A pressure switch must feel the pressure in a compressor's discharge pipe some distance away. Design the thin tube between them. The pipe trembles with the compressor at 58 Hz, and a technician should be able to draw the switch out to the right without opening the circuit.

Origin: the pipe's axis at the tap; x forward, y to the left, z up.

- Tap: a saddle with a 2.5 mm bore, upright, its top at z = 12. The tube ends at z = 2.
- Rubber clips for 2.4 mm tube, all at x = 0: under a shelf at y = -73.5 and -213.5, z = 167.2; on a post at y = -305.4, z = 218.5, 398.5, 498.5 and 598.5.
- Switch: socket floor at (-77.5, -455.5, 633.5), entered toward -x, 6 mm deep.
- In the way: the shelf's rail, y = -21.4 to 4 and z = 150.8 to 176.2; the rail under the post, its left face at y = -308.2, z = 176.2 to 201.6; the electrical box, forward of x = -38 and to the right of y = -351.5, up to z = 682.5.

Above the last clip 100 mm of height and 80 mm forward are free. Pressure up to 31 bar. Both ends are brazed. 150 a year.

Only pressure travels through this tube, so it can be thin: 2.4 mm outside, as the clips and the tap ask, with a 0.5 mm wall. At 31 bar the wall sees 3.1 x 1.9 / 1.0 = 6 MPa. Vibration is the real load, and soft copper hardens and cracks under it. I use 304 stainless capillary, which can still be silver brazed.

The route follows the clips: up from the tap, across under the shelf, then up the post. Six clips hold it, at most 180 mm apart. Above the last clip the tube makes a coil of nearly three turns, 48 mm across, in the free room. The coil holds the spare length that lets the switch be drawn out. Its turns lie only 0.6 mm apart, though, and the riser from the last clip passes one of them with 0.1 mm, so bare they would rub as the machine trembles and could wear through. Once the tube is in place, I therefore have tape laid between them and wound tightly round them, at the riser and on the coil's far side. The coil then moves as one with the riser, and the 300 mm of free tube from there to the switch keep what is left of the trembling from its joint. The tape comes off before the switch is drawn out, and new tape goes on once the switch is back.

Outside the coil most bends have a 15 mm radius; the coil's have 21 mm. Only the last turns into the switch are as tight as 6 mm. The tube is pre-bent, then eased into its clips by hand.

The part in CadQuery (millimetres):

```python
"""High sensing tube. Its origin is the tube's lower end, 2 mm above the pipe's axis."""

import math
import cadquery as cq

SIDES = (-1, 1)
TUBE = 25.4
FRAME_W = 495
PAD_T, CASTER_T, PLATE_T = 2, 8, 3
BASE_Z = PAD_T + CASTER_T
FLOOR_Z = BASE_Z + TUBE
SIDE_Y = FRAME_W / 2
CROSS_Z = (365, 642)
RIB = 19.05
SHELF_TOP = CROSS_Z[0] + TUBE / 2
LEG = cq.Vector(-74, -52, FLOOR_Z)
BOX_RAIL = cq.Vector(0, LEG.y - TUBE, SHELF_TOP + TUBE / 2)
TUBE_PITCH = 30
ROW_TUBES = 10
ROW_PITCH = 22
ROWS = 4
LAST_ROW = ROWS - 1
FIN_X = (328 - ROWS * ROW_PITCH, 328)
FIN_Z = (44, 344)
PASSES = [[(FIN_X[1] - ROW_PITCH * (row + 0.5), FIN_Z[0] + TUBE_PITCH * (k + 0.75 - row % 2 / 2)) for k in range(ROW_TUBES)] for row in range(ROWS)]
LINE_Y = SIDE_Y - 4
CLIP_POST = cq.Vector(75, BOX_RAIL.y, SHELF_TOP + TUBE)
CLIP_SIZE = 12
CLIP_X = [CLIP_POST.x + s * 5 for s in SIDES]
CLIP_Y = CLIP_POST.y + (RIB + CLIP_SIZE) / 2
SWITCH_X, SWITCH_BACK, SWITCH_Z, SWITCH_SIZE = -50, -192, (819, 683), (69, 48, 92)
CAPILLARY = (2.4, 0.5, 6)


def hank(x, y, z, half_x, half_z, lead, corners, r):
    """Corners of a flat coil about an axis along y, from the upper rear corner downward."""
    signs = [(-1, 1), (-1, -1), (1, -1), (1, 1)]
    return [(x + signs[k % 4][0] * half_x, y + lead * k / 4, z + signs[k % 4][1] * half_z, r) for k in range(corners)]


HIGH_TAP = cq.Vector(CLIP_X[0], LINE_Y, PASSES[LAST_ROW][5][1])
SENSE_X = SWITCH_X + SWITCH_SIZE[0] / 2 + 8
SENSE_Y = SWITCH_BACK - 20
BELLOWS_Z = 16
SHELF_CLIP_Z = SHELF_TOP - PLATE_T - CLIP_SIZE / 2
# Once the tube is in place, the coil's turns and the riser beside them are bound together, with tape between them
HIGH_SENSE = [(HIGH_TAP.x, HIGH_TAP.y, HIGH_TAP.z + 2), *[(HIGH_TAP.x, y, z, 15) for y, z in ((LINE_Y, 315), (205, SHELF_CLIP_Z), (CLIP_Y, SHELF_CLIP_Z))],
              *hank(HIGH_TAP.x + 24, CLIP_Y - 2.25, 850, -24, 24, 3, 14, 21)[3:],
              (50, -52, 826, 15), (10, -90, 850, 15), (-2, -150, 866, 15), (14, SENSE_Y, 862), (8, SENSE_Y, SWITCH_Z[0] + BELLOWS_Z), (SENSE_X, SENSE_Y, SWITCH_Z[0] + BELLOWS_Z)]


def centre_line(points, radius):
    """Straights and tangent arcs through the corners."""
    corners, edges = [cq.Vector(*p[:3]) for p in points], []
    last = corners[0]
    for before, corner, after, given in zip(corners, corners[1:], corners[2:], points[1:]):
        r = (*given, radius)[3]
        back, on = (before - corner).normalized(), (after - corner).normalized()
        half = back.getAngle(on) / 2
        start, end = corner + back * (r / math.tan(half)), corner + on * (r / math.tan(half))
        middle = corner + (back + on).normalized() * (r / math.sin(half) - r)
        edges += [cq.Edge.makeLine(last, start), cq.Edge.makeThreePointArc(start, middle, end)]
        last = end
    return cq.Wire.assembleEdges([*edges, cq.Edge.makeLine(last, corners[-1])])


def from_start(points):
    """The same line with its first point at the origin."""
    origin = cq.Vector(*points[0][:3])
    return [(*(cq.Vector(*p[:3]) - origin).toTuple(), *p[3:]) for p in points]


d, wall, radius = CAPILLARY

# The line leaves the origin straight up
result = (
    cq.Workplane("XY")
    .circle(d / 2)
    .circle(d / 2 - wall)
    .sweep(centre_line(from_start(HIGH_SENSE), radius), transition="transformed")
)
```
